Please design the rib that carries the drip pan of the AGV's deck across two frame tubes. The rack's rollers hang on the pan's side walls, so the rib takes their load too: up to 410 N on each side.

Measure from the deck's centreline and the tubes' underside. The tubes are 40 mm square, centred at ±214 mm. The pan's underside lies 44.5 mm up at the centre and rises outwards by 2.5°. Its walls stand with their outer faces at ±305 mm. The belly plate lies at height 0.

Leads of 6 mm run lengthwise at ±130 and +155 mm, 33 mm up. A 4 mm lead in a grommet for a 24 mm hole passes at 270 mm, 34 mm up. All neighbours are stainless steel. Yearly number: 120.

A flat profile can follow the pan exactly, so the rib is laser-cut from 3 mm stainless 304, with no bend.

Its top edge has the pan's 2.5° fall. Two 41 mm notches drop over the tubes and place the rib to within 0.5 mm before welding. The tubes can be 0.5 mm oversize, and 40 mm notches wouldn't go over them. Outside the walls, 18 mm wide arms rise to 112 mm and hold the walls upright under the rollers. Their inner faces stand at ±305.5 mm: at ±305 mm, a pan bent slightly too wide wouldn't go between them. The welds to the tubes and the walls fill the gaps.

Beside a tube the rib is 46.7 mm deep. If one rib took a whole side's load, 410 N × 71 mm over a section modulus of 1,090 mm³ would give 27 MPa. At the grommet hole, 410 N × 35 mm over 665 mm³ adds up to 22 MPa of bending. Above a notch only 13 mm of depth is left, with 84 mm³. Alone, it would see about 350 MPa from the first load, and stainless 304 yields at about 210 MPa. So both sides of each notch must be welded to the tube over their full height, to pass the rest of the bending through the tube.

Three windows, 70 × 20 mm, lie at −130, 0 and 130 mm; the outer two pass the leads. The 24 mm grommet hole is repeated at −270 mm, so the rib is symmetrical and can't be fitted the wrong way round. The lower edge stays 8 mm above the belly plate.

The model, in CadQuery:

```python
"""Pan rib, drawn flat: x runs from the deck's centreline, y is the height above the floor, with the tubes' underside at 600."""

from math import radians, tan
import cadquery as cq

SIDES = (-1, 1)
SKIN = 1.5  # thickness of the pan's sheet
POST_X = 214
CHANNEL_X = 302
FRAME_Z = 600
TUBE = 40
RIB_T = 3
RIB_HOLE, RIB_HOLE_D = (270, 634), 24
PAN_Z = 646
PAN_FALL = 2.5
PAN_X = CHANNEL_X + 2 * SKIN
PLAY = 0.5  # on each side of a tube and of the pan; the welds fill it


def pan_under(x):
    return PAN_Z - SKIN + abs(x) * tan(radians(PAN_FALL))


def make_pan_rib():
    inner, outer, top, low = POST_X - TUBE / 2 - PLAY, POST_X + TUBE / 2 + PLAY, FRAME_Z + TUBE, FRAME_Z + 8
    arm = PAN_X + PLAY
    rib = (
        cq.Workplane("XY")
        .polyline([(0, low), (inner, low), (inner, top), (outer, top), (outer, low), (arm, low + 12), (arm + 18, 650), (arm + 18, 712),
                   (arm, 712), (arm, pan_under(arm)), (0, pan_under(0))])
        .close()
        .extrude(RIB_T)
    )
    for x, y, radius in [(arm, low + 12, 10), (arm + 18, 650, 10), (arm + 18, 712, 6)]:
        rib = rib.edges("|Z").edges(cq.selectors.NearestToPointSelector((x, y, RIB_T / 2))).fillet(radius)
    rib = rib.mirror("YZ", union=True)

    pad = cq.Sketch().rect(70, 20).vertices().fillet(8)
    pads = cq.Workplane("XY").pushPoints([(x, 628) for x in (-130, 0, 130)]).placeSketch(pad).extrude(RIB_T)
    holes = (
        cq.Workplane("XY")
        .pushPoints([(s * RIB_HOLE[0], RIB_HOLE[1]) for s in SIDES])
        .circle(RIB_HOLE_D / 2)
        .extrude(RIB_T)
    )
    return rib.cut(pads).cut(holes)


result = make_pan_rib()
```
